Two parallel tracks for castor wheels are held up at their far end by one upright round post of 40 mm diameter, midway between them, and their height must be adjustable to set the slope. From the post's axis, the tracks' 6 mm back plates have their inner faces 91 mm to each side, each with two 6.6 mm holes on one level, 18 mm in front of the axis and 10 mm behind it. The tracks' rails pass 33 mm above that level, the share of their weight here is about 130 N, and four of these parts a year will do.

The part is a crossbar that grips the post, so the fitter can slide it up or down to set the slope and then lock it with one screw. It is milled from a block of aluminium and anodised black.

The bar is 182 mm long, to meet both back plates, and 25 mm high, so it stays 20 mm under the rails. Each end has two M6 threads 13 mm deep.

The post's bore is 40.05 mm. A 4 mm slit, cut last, runs from it through a 36 mm wide lug behind, where an M6 screw 35 mm from the axis draws it shut. Opposite the slit only 8 mm of metal remains, and that is where the clamp bends. If the screw pulls with 5 kN, friction of 0.1 on two sides holds at least 2 × 0.1 × 5,000 = 1,000 N, against the 130 N of weight.

The model, in CadQuery:

```python
"""Post clamp."""

import cadquery as cq

PITCH = {4: 0.7, 5: 0.8, 6: 1, 8: 1.25, 10: 1.5, 12: 1.75, 16: 2}
CLEAR = {4: 4.5, 5: 5.5, 6: 6.6, 8: 9, 10: 11, 16: 17.5}
LEAD = 0.5
CASTOR_HALF = 28
PRESS_STROKE = 63
RAM_FACE = CASTOR_HALF + PRESS_STROKE
POST_D = 40
POST_CLAMP_H = 25
POST_CLAMP_SCREWS = (-18, 10)
CLAMP_HALF, CLAMP_SCREW_Y = 18, 35


def tapped(d, depth):
    """A blind thread going in from the origin along -x, with the tap drill's hole under it."""
    pitch = PITCH[d]
    r, drilled = (d - pitch) / 2, depth + 2 * pitch
    return (
        cq.Workplane("XY")
        .polyline([(0, 0), (0, d / 2), (-depth, d / 2), (-depth, r), (-drilled, r), (-drilled - 0.6 * r, 0)])
        .close()
        .revolve(360, (0, 0), (1, 0))
    )


def split_clamp(body, height):
    """The post's bore, slit along +y, with the screw that draws it shut."""
    body = (
        body.faces(">Z")
        .workplane(origin=(0, 0, height))
        .hole(POST_D + 0.05)
        .faces(">Z")
        .edges(cq.selectors.RadiusNthSelector(-1))
        .chamfer(LEAD)
    )
    slit = cq.Workplane("XY").box(4, 44, height, centered=(True, False, False))
    screw = cq.Workplane("YZ", origin=(0, CLAMP_SCREW_Y, height / 2))
    clearance = screw.circle(CLEAR[6] / 2).extrude(CLAMP_HALF)
    thread = screw.circle(6 / 2).extrude(-CLAMP_HALF)
    return body.cut(slit).cut(clearance).cut(thread)


def clamp_outline(half, height):
    return (
        cq.Workplane("XY")
        .polyline([
            (-half, -28), (half, -28), (half, 20), (CLAMP_HALF, 20),
            (CLAMP_HALF, 44), (-CLAMP_HALF, 44), (-CLAMP_HALF, 20), (-half, 20),
        ])
        .close()
        .extrude(height)
        .edges("|Z")
        .edges(cq.selectors.BoxSelector((-CLAMP_HALF - 1, 19, 0), (CLAMP_HALF + 1, 21, height)))
        .fillet(8.5)
    )


bar = split_clamp(clamp_outline(RAM_FACE, POST_CLAMP_H), POST_CLAMP_H)
for y in POST_CLAMP_SCREWS:
    end_hole = tapped(6, 13).translate((RAM_FACE, y, POST_CLAMP_H / 2))
    bar = bar.cut(end_hole).cut(end_hole.mirror("YZ"))

result = bar
```
